Inside a washing tank, rinsed parts of up to 25 kg in all lie on this shelf while about 5 L/min of water-based cleaner runs off them and back into the tank. It rests on two rails, 25 mm wide, along the front and rear walls, which stand 521.6 mm apart; from the rails' top faces, end stops 526 mm apart rise 14 mm, the cleaner stands about 10 mm high, and the closed lid lies 117 mm up. The parts must drain clear of the liquid, and output is 3,000 a year.

The shelf is a tray turned upside down, laser-cut from 1.2 mm DC01 and folded. Its flanges are 20 mm deep, which lifts the deck's top about 10 mm above the cleaner; they also stiffen its edges.

At 520 x 512 mm it drops in with 3 mm to each stop and 4.8 mm to each wall. Pushed against one wall, it still has 15 mm of rail under its other edge.

The deck has 99 holes of 6 mm, 45 mm apart. Together they open 2,800 mm², so 5 L/min spread over them all passes at only 30 mm/s. The 39 mm of sheet between holes keeps most of the deck's stiffness. Parts smaller than 6 mm would fall through and need a container of their own.

The corners are relieved and closed to 0.2 mm. How far the flat deck sags under 25 kg is to be tested.

The model, in CadQuery:

```python
"""Work shelf, drawn upside down: z = 0 is the deck's top face in use, and the edges at z = 20 stand on the rails."""

import cadquery as cq

THIN = 1.2
CORNER_GAP, RELIEF = 0.2, 2.5 * THIN
TRAY_L = 520
TRAY_W = 512
TRAY_H = 20
TRAY_HOLE = 6
TRAY_PITCH = 45
TRAY_COUNT = (11, 9)
UP = (True, True, False)


def channel(plane, width, depth, length, t=THIN):
    """U channel that stands on its web, by its outside sizes, centred along its length."""
    x = width / 2
    return (
        cq.Workplane(plane)
        .moveTo(-x, depth)
        .lineTo(-x, 2 * t)
        .tangentArcPoint((-x + 2 * t, 0), relative=False)
        .lineTo(x - 2 * t, 0)
        .tangentArcPoint((x, 2 * t), relative=False)
        .lineTo(x, depth)
        .lineTo(x - t, depth)
        .lineTo(x - t, 2 * t)
        .tangentArcPoint((x - 2 * t, t), relative=False)
        .lineTo(-x + 2 * t, t)
        .tangentArcPoint((-x + t, 2 * t), relative=False)
        .lineTo(-x + t, depth)
        .close()
        .extrude(length / 2, both=True)
    )


def pan(length, width, depth):
    """Tray of four flanges with relieved, closed corners."""
    reliefs = (
        cq.Workplane("XY")
        .pushPoints([(-length / 2, 0), (length / 2, 0)])
        .box(2 * RELIEF, width, RELIEF, centered=UP)
    )
    x = (length - THIN) / 2
    ends = (
        cq.Workplane("XY", origin=(0, 0, RELIEF))
        .pushPoints([(-x, 0), (x, 0)])
        .box(THIN, width - 2 * (THIN + CORNER_GAP), depth - RELIEF, centered=UP)
    )
    return (
        channel("YZ", width, depth, length)
        .cut(reliefs)
        .union(channel("XZ", length, depth, width - 2 * RELIEF))
        .union(ends)
    )


holes = (
    cq.Workplane("XY")
    .rarray(TRAY_PITCH, TRAY_PITCH, *TRAY_COUNT)
    .circle(TRAY_HOLE / 2)
    .extrude(THIN)
)
shelf = pan(TRAY_L, TRAY_W, TRAY_H).cut(holes)

result = shelf
```
